- Body of a three-jaw air gripper: cylinder, jaw guides and arm mounting in one. Heights from the rear face, angles from jaw 1.
- Arm: 42 mm spigot, 1.5 high. On a 53 mm circle: M5 screws from the front at 60/180/300° or from behind at 0/120/240°, 4 mm pins at 160° and 340°.
- Piston: 40 mm, stops on a wall at 22.7. Its 12 mm stem passes through, with a 12 × 16 × 2.2 seal.
- Cap: 41.92 mm before coating, front at 8.25, held by a DIN 472 ring.
- Jaws at 0/120/240°: flange 15.6 × 6.95, underside at 32, neck 7.97. 7 N m each.
- Cam head: three lobes, 29 mm across, moves between 29 and 42.5.
- Plate: 30.6 × 1, flush at 44, M3 screws on a 22 mm circle.
- Four switch grooves, 6.8 wide, mouth 5.9.
- Two M5 air ports, 7 bar.
- 2,000 a year.

The switch grooves are undercut and run the full length, so at 2,000 a year I have them extruded in 6061-T6. The rest is turned and milled from the sawn blank, then hard anodised, because the jaws and a seal slide on it. Fitting bores and slots are cut 0.03 mm over size for the coating.

The outside is 62 mm. A 9.5 mm counterbore for an M5 head on the 53 mm circle reaches radius 31.25, so the counterbores are milled open to the side.

Each jaw slot has lips 5 mm thick over the flange. A relief 0.4 mm deep in its floor holds grease and ends at radius 24, so the inner part of the floor stays whole.

The inner wall is 5.8 mm thick and holds the rod seal between two lands. The closing port enters this wall at height 26, and a 2.5 mm drilling leads back to the chamber, so the piston seal crosses no hole. The opening port feeds a 41 mm gallery at the rear for the same reason.

The model, in build123d:

```python
"""Body."""

from math import cos, radians, sin, sqrt, tan
from build123d import *

JAWS = 3
BETWEEN = 180 / JAWS                        # screws stand midway between the jaws
JAW_STROKE = 4
WEDGE = 40                                  # lean of the tracks from the axis
RATIO = tan(radians(WEDGE))                 # jaw travel for 1 mm of piston travel
HOOK_PLAY = 0.06                            # of a jaw's hook to the floor of its track, and to the lips
WEDGE_TRAVEL = JAW_STROKE + 2 * HOOK_PLAY / cos(radians(WEDGE))
STROKE = WEDGE_TRAVEL / RATIO
PITCH = {3: 0.5, 4: 0.7, 5: 0.8}            # ISO metric coarse
DRILL_POINT = 140
EDGE, SMALL_EDGE = 0.3, 0.15                # chamfers on edges and on the mouths of holes
LEAD_IN, LEAD_ANGLE = 0.4, 30               # cones that the seals pass
LEAD_SLOPE = tan(radians(LEAD_ANGLE))
LEAD_L = LEAD_IN / LEAD_SLOPE
COAT = 0.03                                 # fitting bores and slots are cut this much over size, rims under; anodising takes it up
BODY_D, BODY_L = 62, 44
BEVEL_H, BEVEL_ANGLE = 2, 30
BEVEL_W = BEVEL_H / tan(radians(BEVEL_ANGLE))
GROOVE_SPREAD = 20                          # switch grooves, each side of two mounting holes
GROOVE_ANGLES = [hole + side * GROOVE_SPREAD for hole in (BETWEEN, -BETWEEN) for side in (-1, 1)]
GROOVE_FLOOR, GROOVE_SHOULDER, GROOVE_LIP = 23.3, 27.2, 28.1    # radii
GROOVE_W, GROOVE_MOUTH, GROOVE_R = 6.8, 5.9, 0.4
MOUNT_PCD, MOUNT_D = 53, 5.5                # ISO 273 medium holes, for M5 screws from the front
MOUNT_SINK_D, MOUNT_SINK = 9.5, 9
REAR_M, REAR_THREAD, REAR_DRILL = 5, 7.5, 10                    # M5 from the rear
PIN_D, PIN_DEPTH, PIN_SLOT_L, PIN_ANGLE = 4, 4, 5, 160          # H9 hole and slot for ISO 2338 pins
NECK_W, SLOT_W = 8, 16
NECK_SLOT = NECK_W + 0.02 + COAT            # leaves the jaw 0.05 of play
SLOT_Z, SLOT_H, LIP_EDGE = 32, 7, 0.5
SLOT_END = 11.5                             # centre of the slot's round inner end
RELIEF = 0.4                                # of the slot's floor, as wide as the neck; it holds grease
RELIEF_END, RELIEF_R = 24, 3.5              # inside this radius the floor is whole and carries the foot of the hook
PLATE_D, PLATE_T = 31, 1                    # H8 recess
PLATE_Z = BODY_L - PLATE_T
SCREW_PCD, SCREW_M = 22, 3
SCREW_THREAD, SCREW_DRILL = 8, 9.5
BORE, STEM_D = 40, 12
SEAT_D, SEAT_DEPTH = 42, 2                  # H9 centring recess, which runs on as the cap's seat
RING_T, RING_GROOVE_D, RING_GROOVE_W = 1.75, 44.5, 1.85         # DIN 472 for a 42 bore
CAP_Z = SEAT_DEPTH + RING_T
CAP_T = 4.5
CAP_FLOAT = 0.25
PISTON_Z = CAP_Z + CAP_T
PISTON_L = 9.5
SHOULDER_Z = PISTON_Z + CAP_FLOAT
GALLERY_D, GALLERY_Z = 41, 10               # the opening port's air enters here, so the piston seal passes no hole
WALL_Z = PISTON_Z + PISTON_L + STROKE       # the inner wall, where the piston stops
ROD_GROOVE_D, ROD_GROOVE_W, ROD_LAND = 16, 2.5, 1.2
PORT_M, PORT_THREAD, PORT_DRILL = 5, 5, 6.5
SPOT_D, SPOT_R = 11, 30
OPEN_PORT, CLOSE_PORT = (200, 9), (160, 26)                     # angle, height
AIR_D = 1.5                                 # drilling from each port inward
RISER_D, RISER_R = 2.5, 17.5                # drilling from the front chamber up to that of the closing port
RISER_L = CLOSE_PORT[1] + RISER_D / 2 - WALL_Z
AIR_ENDS = {OPEN_PORT: BORE / 2 - 1, CLOSE_PORT: RISER_R}       # radius at which each drilling ends
SOCKET = 4                                  # pilot for the stem
CAM_Z = PISTON_Z + PISTON_L - SOCKET
STEM_L = 15.3
HEAD_D = 29
LOBE_R, LOBE_ROOT_R, LOBE_GAP = 3, 3.5, 60  # a vee of this angle round each plate screw; the lobes widen toward their lips
CAM_ROOM, CAM_FLOOR_GAP = 0.5, 0.5          # air beside and behind the head
CAVITY_Z = CAM_Z + STEM_L - CAM_FLOOR_GAP
PLATE_HOLE_D = 4.5
UP = (Align.CENTER, Align.CENTER, Align.MIN)
FROM_X = (Align.MIN, Align.CENTER)


def turned(*outline):
    """A solid of revolution about z, from (radius, height) corners."""
    with BuildPart() as solid:
        with BuildSketch(Plane.XZ):
            Polygon(*outline, align=None)
        revolve(axis=Axis.Z)
    return solid.part


def point_length(d):
    return d / 2 / tan(radians(DRILL_POINT / 2))


def drilled(d, depth):
    """The room that a drill leaves below z = 0."""
    return turned((0, 0), (0, -depth - point_length(d)), (d / 2, -depth), (d / 2, 0))


def tapped(m, thread, depth, sink=EDGE):
    """The room of a countersunk, tapped blind hole below z = 0."""
    core = m - PITCH[m]
    return turned((0, 0), (0, -depth - point_length(core)), (core / 2, -depth), (core / 2, -thread),
                  (m / 2, -thread), (m / 2, -sink), (m / 2 + sink, 0))


def body_section():
    """The extruded section with its four switch grooves."""
    wall = [(GROOVE_FLOOR, GROOVE_W / 2), (GROOVE_SHOULDER, GROOVE_W / 2),
            (GROOVE_LIP, GROOVE_MOUTH / 2), (BODY_D / 2 + 1, GROOVE_MOUTH / 2)]
    with BuildSketch() as section:
        Circle(BODY_D / 2)
        for angle in GROOVE_ANGLES:
            Polygon(*[(x, -y) for x, y in wall], *reversed(wall), align=None, rotation=angle, mode=Mode.SUBTRACT)
        fillet([v for v in section.vertices() if abs(v.Y) > 1], GROOVE_R)
    return section.sketch


def lobes(room=0):
    """The three-lobed outline of the cam's head, or of its cavity with room all round."""
    half = radians(LOBE_GAP / 2)
    with BuildSketch() as outline:
        Circle(HEAD_D / 2 + room)
        with PolarLocations(SCREW_PCD / 2 - (LOBE_ROOT_R - room) / sin(half), JAWS, BETWEEN):
            Polygon((0, 0), (HEAD_D, -HEAD_D * tan(half)), (HEAD_D, HEAD_D * tan(half)), align=None, mode=Mode.SUBTRACT)
        tips = outline.vertices().sort_by_distance((0, 0, 0))[JAWS:]
        fillet([v for v in tips if abs(v.Y) > 1], LOBE_R + room)
        fillet(outline.vertices().sort_by_distance((0, 0, 0))[:JAWS], LOBE_ROOT_R - room)
    return outline.sketch


def cylinder_wall():
    """(radius, height) corners of the bored room, from the rear face to the cam's cavity."""
    seat, gallery, bore, stem = ((d + COAT) / 2 for d in (SEAT_D, GALLERY_D, BORE, STEM_D))
    return [(seat + LEAD_IN, 0), (seat, LEAD_L), (seat, SHOULDER_Z), (gallery, SHOULDER_Z), (gallery, GALLERY_Z),
            (bore, GALLERY_Z + (gallery - bore) / LEAD_SLOPE), (bore, WALL_Z), (stem, WALL_Z), (stem, CAVITY_Z)]


def ring_groove():
    """(radius, height) corners of the retaining ring's groove, and of the cone that leads the cap's O-ring out of it."""
    seat, floor, end = (SEAT_D + COAT) / 2, RING_GROOVE_D / 2, SEAT_DEPTH + RING_GROOVE_W
    return [(BORE / 2, SEAT_DEPTH), (floor, SEAT_DEPTH), (floor, end), (seat + EDGE, end), (seat - EDGE, end + 2 * EDGE / LEAD_SLOPE)]


def neck_flank():
    """Corners of one flank of the first T-slot's neck, out through the lead-in at its mouth."""
    y = NECK_SLOT / 2
    mouth = sqrt((BODY_D / 2) ** 2 - y ** 2) - LEAD_IN
    return [(SLOT_END, y), (mouth, y), (mouth + 1, y + 1)]


r = BODY_D / 2
section, cavity = body_section(), lobes(CAM_ROOM)
with BuildPart() as body:
    extrude(section, BODY_L)
    # rear chamfer and front bevel
    add(turned((0, 0), (r - EDGE, 0), (r + EDGE, 2 * EDGE), (r + BEVEL_W, BODY_L - 2 * BEVEL_H),
               (r - BEVEL_W, BODY_L), (0, BODY_L)), mode=Mode.INTERSECT)
    # cylinder, with grooves for the retaining ring and the rod seal
    add(turned((0, 0), *cylinder_wall(), (0, CAVITY_Z)), mode=Mode.SUBTRACT)
    add(turned(*ring_groove()), mode=Mode.SUBTRACT)
    with Locations((0, 0, WALL_Z + ROD_LAND)):
        Cylinder(ROD_GROOVE_D / 2, ROD_GROOVE_W, align=UP, mode=Mode.SUBTRACT)
    # plate recess
    with Locations((0, 0, BODY_L)):
        Hole((PLATE_D + COAT) / 2, PLATE_T)
    chamfer(body.edges(Select.LAST).group_by(Axis.Z)[-1], SMALL_EDGE)
    # cam cavity, with lead-ins for the head and for the stem
    extrude(Pos(0, 0, CAVITY_Z) * cavity, BODY_L - CAVITY_Z, dir=(0, 0, 1), mode=Mode.SUBTRACT)
    chamfer(body.edges(Select.LAST).group_by(Axis.Z)[-1], EDGE)
    chamfer(body.edges().filter_by(GeomType.CIRCLE).sort_by_distance((0, 0, CAVITY_Z))[0], EDGE)
    # T-slots: neck with a flared mouth, relief, flange slot, and a chamfer under each lip
    with BuildSketch(Plane.XY.offset(SLOT_Z + SLOT_H / 2)):
        with PolarLocations(0, JAWS):
            Polygon(*[(x, -y) for x, y in neck_flank()], *reversed(neck_flank()), align=None)
    extrude(amount=BODY_L, mode=Mode.SUBTRACT)
    with BuildSketch(Plane.XY.offset(SLOT_Z - RELIEF)):
        with PolarLocations(RELIEF_END, JAWS):
            RectangleRounded(r, NECK_SLOT, RELIEF_R, align=FROM_X)
    extrude(amount=RELIEF, mode=Mode.SUBTRACT)
    with BuildSketch(Plane.XY.offset(SLOT_Z - COAT / 2)):
        with PolarLocations(SLOT_END + r / 2, JAWS):
            SlotCenterToCenter(r, SLOT_W)
    extrude(amount=SLOT_H + COAT, mode=Mode.SUBTRACT)
    with BuildSketch(Plane.XY.offset(SLOT_Z + SLOT_H + COAT / 2)):
        with PolarLocations(SLOT_END, JAWS):
            Rectangle(r, NECK_SLOT + 2 * LIP_EDGE, align=FROM_X)
    extrude(amount=2 * LIP_EDGE, taper=45, mode=Mode.SUBTRACT)
    # lead-in for the flange, at the mouth of each slot's roof
    roof = body.faces().filter_by(Plane.XY).filter_by_position(Axis.Z, SLOT_Z + SLOT_H, SLOT_Z + SLOT_H + COAT)
    chamfer([e for e in roof.edges().filter_by(GeomType.CIRCLE) if abs(e.radius - r) < COAT], EDGE)
    # mounting holes, with counterbores that are open to the outside
    with BuildSketch(Plane.XY.offset(BODY_L)):
        with PolarLocations((MOUNT_PCD + MOUNT_SINK_D) / 2, JAWS, BETWEEN):
            SlotCenterToCenter(MOUNT_SINK_D, MOUNT_SINK_D)
    extrude(amount=-MOUNT_SINK, mode=Mode.SUBTRACT)
    with PolarLocations(MOUNT_PCD / 2, JAWS, BETWEEN), Locations(Pos(0, 0, BODY_L - MOUNT_SINK), Rot(180, 0, 0)):
        CounterSinkHole(MOUNT_D / 2, MOUNT_D / 2 + SMALL_EDGE, BODY_L / 2, 90)
    # threads for the plate screws, countersunk to clear their heads
    screw_hole = tapped(SCREW_M, SCREW_THREAD, SCREW_DRILL, (PLATE_HOLE_D - SCREW_M) / 2)
    with Locations((0, 0, PLATE_Z)), PolarLocations(SCREW_PCD / 2, JAWS, BETWEEN):
        add(screw_hole, mode=Mode.SUBTRACT)
    # rear face: threads, pin hole and pin slot
    rear_hole = tapped(REAR_M, REAR_THREAD, REAR_DRILL)
    with PolarLocations(MOUNT_PCD / 2, JAWS):
        add(rear_hole, rotation=(180, 0, 0), mode=Mode.SUBTRACT)
    with BuildSketch():
        with PolarLocations(MOUNT_PCD / 2, 1, PIN_ANGLE):
            Circle((PIN_D + COAT) / 2)
        with PolarLocations(MOUNT_PCD / 2, 1, PIN_ANGLE + 180):
            SlotCenterToCenter(PIN_SLOT_L - PIN_D, PIN_D + COAT)
    extrude(amount=PIN_DEPTH, mode=Mode.SUBTRACT)
    chamfer(body.edges(Select.LAST).group_by(Axis.Z)[0], EDGE)
    # ports, and the drillings that lead from them to the two chambers
    port = tapped(PORT_M, PORT_THREAD, PORT_DRILL)
    for (angle, height), inner_end in AIR_ENDS.items():
        drilling = drilled(AIR_D, SPOT_R - inner_end)
        with Locations(Rot(0, 0, angle) * Pos(SPOT_R, 0, height) * Rot(0, 90, 0)):
            Cylinder(SPOT_D / 2, r - SPOT_R + 1, align=UP, mode=Mode.SUBTRACT)
            add([port, drilling], mode=Mode.SUBTRACT)
    riser = drilled(RISER_D, RISER_L)
    with Locations((0, 0, WALL_Z)), PolarLocations(RISER_R, 1, CLOSE_PORT[0]):
        add(riser, rotation=(180, 0, 0), mode=Mode.SUBTRACT)

result = body.part
```
